- Carries one wheel's axle on the outside of a robot's body, inside the wheel.
- Datum: the side plate's outer face on the axle's line; z outward, in mm.
- Side plate: 3 thick, with a 36 opening. Behind it is a 4 thick steel bracket with a 22 bore that centres the drive; the gearhead fills that bore up to z -5. The bracket has M4 threads at x ±24, y ±7, and a 3 mm dowel at x 24 that reaches z 3. The gearhead's four M3 screws have their heads on the bracket, inside the opening: 5.7 across, on a 28 circle, up to z -1.35.
- Bearings: two, 15 x 28 x 7, starting at z 6 and z 20. Their inner rings are 19.2 across.
- An 18 mm coupling turns inside, from z -4.5 to 3.5.
- Wheel: nuts on a 50 circle, 7 across flats, reach in to z 24, and their M4 screws' tips to z 20; its flange is at z 29.
- Load at the tyre's middle, z 36: 45 N down, with 28 N sideways at the ground, 75 below.
- Dry, dusty; 2,000 a year.

Two bearing seats in line and a spigot true to them make this a lathe job, in 6061 bar. Seats, nose and groove come from one chucking; the spigot follows in soft jaws.

The 21.96 mm spigot reaches through the side plate into the bracket's bore, so the axle lines up with the drive whatever the plate's holes do. It ends at z -4.5, clear of the gearhead, and its 19 mm bore clears the coupling. Outside, it passes the gearhead's screw heads by only 0.17 mm, so it can't be made thicker there.

The load puts 45 x 26.5/14 + 28 x 75/14, about 235 N, on the outer bearing. The nose is 35 mm across, which leaves 3.5 mm of wall and 3.5 mm to the wheel's nuts. It ends at z 27.5, short of the wheel's flange.

The inner bearing sits between a shoulder and a circlip groove and takes the thrust. The outer one is free to slide in the bore. A recess in the shoulder keeps it off the turning inner ring. The flange is 60 mm across, 5 mm thick, with two flats 40 mm apart.

CAD program (FreeCAD, mm):

```python
"""Bearing housing. Its flange bears on the side plate at z = 0; the spigot passes through into the motor bracket."""

import FreeCAD as App
import Part
from FreeCAD import Vector

M4_CLEAR = 4.5
PIN_CLEAR = 3.4
SIDE_T = 3
DOWEL_X = 24
PILOT_D = 22
BEARING_D = 28
BEARING_W = 7
SPACER_L = 7
CLIP_GROOVE_D = 29.4
CLIP_GROOVE_W = 1.3
LEAD_IN = 0.5
BEARINGS_L = 2 * BEARING_W + SPACER_L
HOUSING_D, HOUSING_FLATS, HOUSING_FLANGE_T, HOUSING_NOSE_D = 60, 40, 5, 35
HOUSING_SPIGOT_D, HOUSING_SPIGOT_L, HOUSING_BORE = PILOT_D - 0.04, SIDE_T + 1.5, 19
HOUSING_SEAT, HOUSING_RECESS_D, HOUSING_RECESS = 6, 24, 0.5
HOUSING_L = HOUSING_SEAT + BEARINGS_L + LEAD_IN
HOUSING_SCREWS = (48, 14)


def four(x, y):
    """A point and its mirror images in both axes."""
    return [(sx * x, sy * y) for sx in (1, -1) for sy in (1, -1)]


def circles(solid, diameter, z):
    """The round edges of that diameter at that height."""
    return [e for e in solid.Edges if isinstance(e.Curve, Part.Circle)
            and abs(e.Curve.Radius - diameter / 2) < 1e-3 and abs(e.Curve.Center.z - z) < 1e-3]


HOUSING_HOLES = four(HOUSING_SCREWS[0] / 2, HOUSING_SCREWS[1] / 2)

groove = HOUSING_SEAT + BEARING_W

flange = Part.makeCylinder(HOUSING_D / 2, HOUSING_FLANGE_T).common(
    Part.makeBox(HOUSING_D, HOUSING_FLATS, HOUSING_FLANGE_T, Vector(-HOUSING_D / 2, -HOUSING_FLATS / 2, 0)))
nose = Part.makeCylinder(HOUSING_NOSE_D / 2, HOUSING_L)
spigot = Part.makeCylinder(HOUSING_SPIGOT_D / 2, HOUSING_SPIGOT_L, Vector(0, 0, -HOUSING_SPIGOT_L))
housing = flange.fuse(nose).fuse(spigot).removeSplitter()

cuts = [
    Part.makeCylinder(HOUSING_BORE / 2, HOUSING_SPIGOT_L + HOUSING_L + 2, Vector(0, 0, -HOUSING_SPIGOT_L - 1)),
    Part.makeCylinder(HOUSING_RECESS_D / 2, HOUSING_L, Vector(0, 0, HOUSING_SEAT - HOUSING_RECESS)),
    Part.makeCylinder(BEARING_D / 2, HOUSING_L, Vector(0, 0, HOUSING_SEAT)),
    Part.makeCylinder(CLIP_GROOVE_D / 2, CLIP_GROOVE_W, Vector(0, 0, groove)),
]
for x, y in HOUSING_HOLES:
    cuts.append(Part.makeCylinder(M4_CLEAR / 2, HOUSING_FLANGE_T + 2, Vector(x, y, -1)))
cuts.append(Part.makeCylinder(PIN_CLEAR / 2, HOUSING_FLANGE_T + 2, Vector(DOWEL_X, 0, -1)))
for tool in cuts:
    housing = housing.cut(tool)
housing = housing.removeSplitter()

result = housing.makeChamfer(LEAD_IN, circles(housing, BEARING_D, HOUSING_L) + circles(housing, HOUSING_NOSE_D, HOUSING_L)
                             + circles(housing, HOUSING_SPIGOT_D, -HOUSING_SPIGOT_L))
Part.show(result)
```
